Four of these stand between a 70 g toy quadcopter and the floor. They soften landings and keep it from sliding.
- The leg ends in a flat face, 4.9 mm across and 3.4 mm above the floor.
- A hole in that face is 2.8 mm across with a chamfered mouth, narrowing slightly over 2.6 mm. Behind it the leg is hollow, 4 mm across.
- Resting load: 0.17 N each. Worst case: the whole craft falls 1 m on to one foot, 0.7 J.
- It is fitted by hand from below, without glue, and must not drop out in flight.
- It must not mark floors by a sharp edge.
- Quantity: 400,000 a year.

Grip, damping and a fit without glue all point to rubber. I use EPDM, pressed in a mould that parts at the shoulder.

The pad is 4.8 mm across, just inside the leg's face, and 3.4 mm high to reach the floor. Its lower edge is rounded by 0.5 mm.

A 2.8 mm stem fills the hole and ends in a barb 3.6 mm across. Behind the hole the barb opens in the 4 mm hollow and hangs 0.4 mm over the edge all round. To get there it squeezes by about a quarter, which rubber allows and a rigid plastic would not. The barb tapers to 2 mm at its tip, so it finds the hole by itself. The stem is as long as the hole, which leaves no play between pad, leg and barb.

The part in CadQuery (millimetres):

```python
"""Foot. Its barbed stem buttons into the leg."""

import cadquery as cq

FOOT_D, FOOT_HEIGHT = 4.8, 3.4
STEM_D, STEM_LENGTH, BARB = 2.8, 2.6, 0.4

neck = FOOT_HEIGHT + STEM_LENGTH

result = (
    cq.Workplane("XY")
    .circle(FOOT_D / 2)
    .extrude(FOOT_HEIGHT)
    .faces("<Z")
    .edges()
    .fillet(0.5)
)

stem = (
    cq.Workplane("XZ")
    .polyline([(0, FOOT_HEIGHT), (STEM_D / 2, FOOT_HEIGHT), (STEM_D / 2, neck),
               (STEM_D / 2 + BARB, neck), (STEM_D / 2 + BARB, neck + 0.3),
               (STEM_D / 2 - BARB, neck + 1.8), (0, neck + 1.8)])
    .close()
    .revolve(360, (0, 0, 0), (0, 1, 0))
)

result = result.union(stem)
```
